We lift an empty air tank of 160 kg by a single point on its domed top. Design that point for 3.2 kN, just over twice the weight.

The dome is 5 mm pressure vessel steel with an outside radius of 550 mm. The lifting point is centred on a line through the dome's centre of curvature, 10 degrees from the tank's upright axis. A safety valve stands on that axis, so keep everything within 45 mm of the axis free. The pull stays in the plane that holds the axis and the lifting point, about 4 degrees from the point's own centre line. The crane shackle has a pin of up to 22 mm and a jaw of at least 12 mm. Stay under 70 mm above the dome. The tank stands indoors, and 3,000 are made a year.

The pull stays in one plane, so a flat plate set edgewise in that plane carries it without bending sideways. I use 8 mm P355, which fits the 12 mm jaw and welds readily to a dome of vessel steel.

The eye is 26 mm, for a pin of up to 22 mm, inside a rounded top of 25 mm radius. At the eye's centre the plate is 55 mm wide, as its sides flare toward the foot. Beside the hole, 55 - 26 = 29 mm of plate remains, so the stress is 3,200 / (29 x 8) = 14 MPa. The eye's centre is 28 mm above the foot and the top is at 53 mm, under the 70 mm limit.

The sides run straight from the round top to an 80 mm foot, which spreads the load along the thin dome. The foot starts about 56 mm from the tank's axis, clear of the valve. Its edge is cut to the 550 mm radius, so it sits without a gap for an all-round fillet weld. Laser cutting gives the whole outline in one pass, and the edges are then deburred.

The model, in build123d:

```python
"""Lifting lug. A flat eye whose foot follows the crown; the origin is the middle of the foot, and y points out of the dome."""

from math import asin, atan, degrees, hypot
from build123d import *

WALL = 5  # the dome's thickness; here only how far the outline runs below the origin before the curve is cut
CROWN_R = 550
LUG_W, LUG_T = 80, 8
EYE_D, EYE_R, EYE_H = 26, 25, 28  # for a 1 t shackle

with BuildPart() as lug:
    with BuildSketch():
        with BuildLine():
            lean = 90 - degrees(atan(2 * EYE_H / LUG_W) + asin(EYE_R / hypot(LUG_W / 2, EYE_H)))
            top = CenterArc((0, EYE_H), EYE_R, lean, 180 - 2 * lean)
            Polyline(top @ 1, (-LUG_W / 2, 0), (-LUG_W / 2, -WALL), (LUG_W / 2, -WALL), (LUG_W / 2, 0), top @ 0)
        make_face()
        with Locations((0, -CROWN_R)):
            Circle(CROWN_R, mode=Mode.SUBTRACT)
        with Locations((0, EYE_H)):
            Circle(EYE_D / 2, mode=Mode.SUBTRACT)
    extrude(amount=LUG_T / 2, both=True)

result = lug.part
```
